- Needed: 300,000 a year of a mouse's pearl white palm cover, which also locates the keys and closes the case.
- Datum: nose tip at desk level; x back, z up, in mm.
- Lower half: 90 × 55 outline; lip 0.95 thick, 1.1 high, set in 1.3. Two hooks grip 8.5 across near x 7, over a face at z 9.5. A 2.2 screw enters at x 77, z 15.
- Board and cable sleeve: tops at z 7.5, both held down at the nose.
- Key plate: tongue at z 22.6–24.6 with 3.6 holes at (63, ±13); each key has a channel 1.3 wide at (13.2, ±5.35).
- Trim strip: lies 1.2 deep along the middle; 1.8 pegs at x 6.6, 62 and 70.
- Wheel: 21 × 6.5, at x 21.5, z 16.5; its 3.2 axle lies in a guide of the lower half at y -4.7, open at the top, and must not lift out.
- A spring leaf, top at x 41.5, z 15.25, must be bent by 0.4.
- Palm press: 30 N.

The cover shows only behind the keys, yet it must reach the nose to hold it down. So a spine 1.9 mm thick runs forward under the trim strip, and a leg drops from it to a toe 2 mm thick. The toe lies on board and sleeve, where the hooks can grip it.

ABS, injection moulded and sprayed, suits the finish and the volume. Walls are 1.6 mm, and a rebate fits the lip with 0.15 mm play.

Inside, most posts are crosses of 0.9 mm ribs, which sink less under paint than solid pins. Two of them, 3.4 mm across, square the key plate in its 3.6 mm holes. One ends at z 14.85 and bends the leaf by 0.4 mm. Short 0.9 mm keels under the spine guide the keys with 0.2 mm a side.

Three 2 mm holes take the strip's pegs. The screw boss is 4.8 mm across with a pilot hole of about 1.75 mm.

The part in CadQuery (millimetres):

```python
"""Top shell."""

import math
import cadquery as cq

RIM = [(0, 0, 5, 1.5), (1, 10.5, 5, 2), (4, 18, 5.2, 2.5), (10, 23.5, 5.6, 3.5), (20, 26.5, 6.1, 4), (32, 27.5, 6.4, 4.5), (44, 27.5, 6.2, 4.5),
       (56, 27, 5.4, 4), (68, 25.5, 4.4, 3.5), (78, 22, 3.7, 3.5), (85, 17, 3.5, 4), (89, 9, 3.7, 5), (90, 0, 3.8, 5.5)]
SEAM = [(-3, 7.2), (15, 12), (32, 18), (47, 21.8), (62, 19), (76, 13), (93, 8)]  # x, height of the seam
CROWN = [(0, 14), (12, 20.4), (25, 26.7), (40, 31.9), (55, 33.7), (72, 31), (90, 25.5)]  # x, height of the back
PEAK_X = 54  # highest point of the back
CAMBER = [(0, 57), (45, 68), (90, 80)]  # x, radius across the back
LEAN = 1  # the top leans in from the seam
WALL = 1.6
DRAFT = 0.6
SLOPE = math.tan(math.radians(DRAFT))
SEAM_GAP = 0.1  # each side of the seam
PLAY = 0.15
SLACK = 0.25
LIP_IN = 1.3
LIP_H = 1.1
STRIP_ENDS = [(10.2, 6.1, 4), (77.5, 5.1, 6)]  # front and rear: centre, radius, flare of the sides in degrees
RECESS = 1.2
BED_T = 1.5  # floor of the strip's recess
SLOT_W = 7.8
GAP, GAP_EDGE = 0.3, 0.3  # half of the gaps round the keys and the strip; radius of their edges
KEY_BACK, KEY_R = 39.2, 65  # the arc that parts the keys from the palm
KEY_LIFT = 1.2  # the keys' edge over the seam
TONGUE_Z = 22.6
TONGUE_T = 2
LEAF_X = 55
LEAF_L = 8
BAR_L = 8
BAR_X = LEAF_X + (LEAF_L + BAR_L) / 2
PILOT_Y = 13
FIN = 0.9
POST_W = 3.4
SPINE_X, SPINE_T, RIB = 8.6, 1.9, 1.2  # frame under the strip
KEEL_X, KEEL_Y, KEEL_L, KEEL_H = 24, 5.35, 26.5, 2.2  # ribs that tie the spine to the palm
LUG_X = 13.2
LUG_L = 4.6
HEEL_X = 32.6
TOE_X, TOE_W, TOE_T = 4.4, 8.5, 2  # the frame's toe, under the base's hooks
PEG_HOLE = 2
SCREW_X = 77
SCREW_Z = 15
BOSS_D = 4.8
BOARD_Z, BOARD_T = 5.9, 1.6
BOARD_TOP = BOARD_Z + BOARD_T
BOARD_CLAMPS = [(HEEL_X, -4.5), (HEEL_X, 4.5)]
STAKES = [(6.6, BOARD_TOP), (62, TONGUE_Z), (70, TONGUE_Z)]  # x, height of the seat
CLIP_H = 7.2
CLIP_T = 1.1
SPRING_X, SPRING_SET = 41.5, 0.4  # where and how far the top shell bends the clip's leaf, which clamps sensor, lens and base together
WHEEL_X = 21.5
WHEEL_Z = 16.5
AXLE_D = 3.2
GUIDE_Y = -4.7


def profile(rows):
    """A size as a smooth function of x."""
    line = cq.Edge.makeSpline([cq.Vector(x, z) for x, z in rows], parameters=[x for x, z in rows])
    return lambda x: line.positionAt(x, mode="parameter").y


seam, crown, camber = profile(SEAM), profile(CROWN), profile(CAMBER)


def rim(k, inset):
    """Point k of the outline, moved inward."""
    ahead, behind = (cq.Vector(*RIM[i][:2]) for i in (min(k + 1, len(RIM) - 1), max(k - 1, 0)))
    along = (ahead - behind).normalized() if RIM[k][1] else cq.Vector(0, -1 if k else 1)
    return cq.Vector(*RIM[k][:2]) + cq.Vector(along.y, -along.x) * inset


def ring(half):
    """A closed curve through points of the right half and their mirror images."""
    points = [*half, *(cq.Vector(p.x, -p.y, p.z) for p in half[-2:0:-1])]
    return cq.Wire.assembleEdges([cq.Edge.makeSpline(points, periodic=True, parameters=list(range(len(points) + 1)))])


def skin(rows, z):
    """A solid lofted through rings, and carried on straight from the first to the height z."""
    rings, end = [ring(row) for row in rows], ring([cq.Vector(p.x, p.y, z) for p in rows[0]])
    lofts = [cq.Solid.makeLoft(rings), cq.Solid.makeLoft([rings[0], end], True)]
    sides = [f for loft in lofts for f in loft.Faces() if f.geomType() != "PLANE"]
    caps = [cq.Face.makeFromWires(rings[-1]), cq.Face.makeFromWires(end)]
    return cq.Workplane(obj=cq.Solid.makeSolid(cq.Shell.makeShell(sides + caps)))


def dome(inset=0):
    """The top's form, from the seam over the shoulder to the peak."""
    def point(k, angle):
        x, _, full, _ = RIM[k]
        c, s = math.cos(math.radians(angle)), math.sin(math.radians(angle))
        out, up = (v / (c**full + s**full) ** (1 / full) for v in (c, s))
        p = cq.Vector(PEAK_X, 0) * (1 - out) + rim(k, inset + LEAN * up) * out
        roof = crown(p.x) - p.y**2 / (2 * camber(p.x)) - inset
        return cq.Vector(p.x, p.y, (seam(x) - 0.5) * (1 - up) + roof * up if angle < 85 else crown(PEAK_X) - inset)

    return skin([[point(k, a) for k in range(len(RIM))] for a in (0, 10, 20, 29, 37, 45, 53, 61, 69, 77, 84, 89)], -5)


def below(lift):
    """All that lies under the seam, lifted by so much."""
    return (
        cq.Workplane("XZ")
        .spline([(x, z + lift) for x, z in SEAM], parameters=[x for x, z in SEAM])
        .lineTo(130, SEAM[-1][1] + lift)
        .lineTo(130, -30)
        .lineTo(-40, -30)
        .lineTo(-40, SEAM[0][1] + lift)
        .close()
        .extrude(60, both=True)
    )


def plan(inset):
    """The outline, moved inward and drawn up through the whole height."""
    outline = cq.Face.makeFromWires(ring([rim(k, inset) for k in range(len(RIM))]))
    return cq.Workplane(obj=cq.Solid.extrudeLinear(outline, cq.Vector(0, 0, 44))).translate((0, 0, -2))


def band(grow):
    """The strip's outline, drawn up through the whole height."""
    (x0, r0, a0), (x1, r1, a1) = STRIP_ENDS
    r0, r1 = r0 + grow, r1 + grow
    c0, s0 = math.cos(math.radians(a0)), math.sin(math.radians(a0))
    c1, s1 = math.cos(math.radians(a1)), math.sin(math.radians(a1))
    return (
        cq.Workplane(origin=(0, 0, -2))
        .moveTo(x0 - r0 * s0, -r0 * c0)
        .threePointArc((x0 - r0, 0), (x0 - r0 * s0, r0 * c0))
        .spline([(x1 + r1 * s1, r1 * c1)], tangents=[(c0, s0), (c1, -s1)], includeCurrent=True)
        .threePointArc((x1 + r1, 0), (x1 + r1 * s1, -r1 * c1))
        .spline([(x0 - r0 * s0, -r0 * c0)], tangents=[(-c1, -s1), (-c0, s0)], includeCurrent=True)
        .close()
        .extrude(44)
    )


def cone(x, z, r0, r1, height):
    """An upright cone on the middle plane."""
    return cq.Workplane(obj=cq.Solid.makeCone(r0, r1, height, cq.Vector(x, 0, z)))


def key_zone(grow):
    """All that lies before the gap behind the keys; the gap opens upward with the draft."""
    flare = math.copysign(22 * SLOPE, grow)
    return cone(KEY_BACK - KEY_R, -2, KEY_R + grow - flare, KEY_R + grow + flare, 44)


form = dome()


def sunk(depth):
    return form.translate((0, 0, -depth))


def gap_edges(part):
    """The edges along the gaps, of the part's largest curved face."""
    back = max(part.faces("%BSPLINE").vals(), key=lambda f: f.Area())
    middles = [(e, e.positionAt(0.5)) for e in back.Edges()]
    return [e for e, p in middles if p.z > seam(p.x) + KEY_LIFT + 0.5 and abs(p.y) > 0.01]


def rib(x, y, z, length, width, height):
    """An upright rib, which widens upward with the draft."""
    grow = 2 * height * SLOPE
    return (
        cq.Workplane(origin=(x, y, z))
        .rect(length, width)
        .workplane(offset=height)
        .rect(length + grow, width + grow)
        .loft()
    )


def cross_post(x, y, z):
    """A post of two crossed ribs, from z up past the shell."""
    def cross(grow):
        a, b = POST_W / 2 + grow, FIN / 2 + grow
        return [(a, -b), (a, b), (b, b), (b, a), (-b, a), (-b, b), (-a, b), (-a, -b), (-b, -b), (-b, -a), (b, -a), (b, -b)]

    height = 35 - z
    return (
        cq.Workplane(origin=(x, y, z))
        .polyline(cross(0)).close()
        .workplane(offset=height)
        .polyline(cross(height * SLOPE)).close()
        .loft()
    )


tongue_top = TONGUE_Z + TONGUE_T

inside = cq.Workplane()
for s in (-1, 1):
    inside = inside.union(rib(KEEL_X + KEEL_L / 2, s * KEEL_Y, WHEEL_Z + 3, KEEL_L, RIB, 15))  # keels
    inside = inside.union(rib(LUG_X, s * KEEL_Y, WHEEL_Z - 4, LUG_L, FIN, 8))  # short keels, which guide the keys
inside = inside.cut(sunk(RECESS + SPINE_T + KEEL_H))
for x, y in BOARD_CLAMPS:
    inside = inside.union(cross_post(x, y, BOARD_TOP))
inside = inside.union(cross_post(SPRING_X, 0, BOARD_TOP + CLIP_H + CLIP_T / 2 - SPRING_SET))  # presses the LED clip's leaf
for s in (-1, 1):
    inside = inside.union(cross_post(BAR_X, s * PILOT_Y, TONGUE_Z - 0.5))  # pilots of the key plate
for x, z in STAKES[1:]:
    inside = inside.union(cone(x, tongue_top, 2.1, 2.25, 9))  # seats of the key plate's tongue
inside = inside.union(cone(SCREW_X, SCREW_Z, BOSS_D / 2, BOSS_D / 2 + 0.2, 15))
for s in (-1, 1):
    inside = inside.union(rib(BAR_X, s * (PILOT_Y + 4), tongue_top, BAR_L - 1, FIN, 9))  # seats of the tongue's cross bar
inside = inside.union(rib(WHEEL_X, GUIDE_Y, WHEEL_Z + AXLE_D / 2 + SLACK, AXLE_D - 0.6, RIB, 9))  # keeps the axle in its guide
leg = (  # leg from the spine down to the toe
    cq.Workplane(origin=(SPINE_X - 0.25 + WALL / 2, 0, BOARD_TOP))
    .rect(WALL, TOE_W - 0.2)
    .workplane(offset=12)
    .center(0.25, 0)
    .rect(WALL, TOE_W + 0.1)
    .loft()
)
inside = inside.union(leg).intersect(sunk((RECESS + WALL) / 2))

cavity = (
    dome(WALL)
    .cut(band(1.6).cut(sunk(RECESS + BED_T)))
    .cut(band(0).intersect(key_zone(8)).cut(sunk(RECESS + SPINE_T)))
)
spine = band(-GAP).intersect(cq.Workplane(origin=(SPINE_X, 0, -10)).box(100, 60, 60, centered=(False, True, False)))
shell = (
    form.cut(cavity)
    .cut(below(SEAM_GAP))
    .cut(plan(LIP_IN - PLAY).intersect(below(LIP_H)))  # rebate that bears on the lip
    .cut(key_zone(GAP).cut(spine))  # leaves the spine
    .cut(band(GAP).cut(sunk(RECESS)))
)
shell = shell.newObject(gap_edges(shell)).fillet(GAP_EDGE)

# wheel opening
shell = shell.cut(
    cq.Workplane(origin=(20, 0, 0)).box(19.2, SLOT_W, 35, centered=(True, True, False)).edges("|Z").fillet(2)
)
shell = shell.union(inside)

# toe: holds the strain relief and the board down
toe = (
    cq.Workplane(origin=(0, 0, BOARD_TOP))
    .polyline([(TOE_X, -2), (TOE_X + 1.2, -TOE_W / 2), (SPINE_X + 0.7, -TOE_W / 2),
               (SPINE_X + 0.7, TOE_W / 2), (TOE_X + 1.2, TOE_W / 2), (TOE_X, 2)])
    .close()
    .extrude(TOE_T)
)
shell = shell.union(toe)
for x, z in STAKES:
    shell = shell.cut(cone(x, z, PEG_HOLE / 2, PEG_HOLE / 2 + 12 * SLOPE, 12))
shell = shell.cut(cone(SCREW_X, SCREW_Z, 0.88, 0.88 - 9 * SLOPE, 9))  # pilot hole

result = shell
```
